- Upright of a floor-standing drill. It carries the drill head, and a table bracket that slides and turns on it.
- Heights are from its lower end. A foot socket, bored 60 mm, holds it from 0 to 80 mm, with set screws at 20 and 60 mm.
- The head, also bored 60 mm, covers 1,020 to 1,135 mm. It rests on the column's top end by a ledge with a 50 mm hole. Two M8 set screws, at 1,032 and 1,121 mm, hold it against lifting and turning.
- The bracket's 60 mm bore must slide by hand without noticeable shake. Up to 870 mm of column stands free between bracket and head. A collar bored 60 mm is screwed fast at 847 mm.
- Loads: 1,000 N of drilling thrust, 157 mm from the axis; separately, a 250 N forward pull at 1,080 mm.
- Two people carry the machine, so this part may weigh 5 kg at most.
- Indoors, wiped with oil monthly.
- 5,000 a year.

The head's ledge and the socket's floor fix the length at 1,135 mm. The weight limit rules out a solid bar, which would weigh 25 kg. A tube with a 55.1 mm bore weighs 3.9 kg.

Thrust bends it with 157 N m, which is 26 MPa. The pull on the head gives 250 N m at the socket's mouth, or 41 MPa. Both are far below the yield of S355. Stiffness matters more: over 870 mm of free length, full thrust leans the head back by about 0.2 degrees.

I saw it from precision tube, 60.3 x 2.6 mm, and grind the outside to 59.95 mm. That leaves 0.05 mm in the 60 mm bores, enough to slide and little enough not to rock. Grinding the full length lets the bracket stop anywhere. Each end has a lead-in, 0.3 mm deep and 1.2 mm long, so that the close-fitting castings start without catching.

The model, in FreeCAD:

```python
"""Column."""

import FreeCAD as App
import Part
from FreeCAD import Vector

COLUMN_D, COLUMN_BORE = 60, 55.1  # ground from tube 60.3 x 2.6
RUN = 0.05
PAD_Z = 50
SUPPORT_H = 295
SOCKET_DEPTH = 80
SUPPORT_TOP = PAD_Z + SUPPORT_H
COLUMN_Z = SUPPORT_TOP - SOCKET_DEPTH
HEAD_Z = 1285
HEAD_SEAT = 115
COLUMN_L, COLUMN_LEAD = HEAD_Z + HEAD_SEAT - COLUMN_Z, (0.3, 1.2)


def outline(points):
    """A closed outline through (u, v) on XZ, a half section to revolve."""
    corners = [Vector(u, 0, v) for u, v in points]
    return Part.Face(Part.makePolygon(corners + corners[:1]))


r, (narrow, long) = (COLUMN_D - RUN) / 2, COLUMN_LEAD
section = outline([(COLUMN_BORE / 2, 0), (r - narrow, 0), (r, long), (r, COLUMN_L - long), (r - narrow, COLUMN_L), (COLUMN_BORE / 2, COLUMN_L)])
column = section.revolve(Vector(0, 0, 0), Vector(0, 0, 1), 360)

result = column
Part.show(result)
```
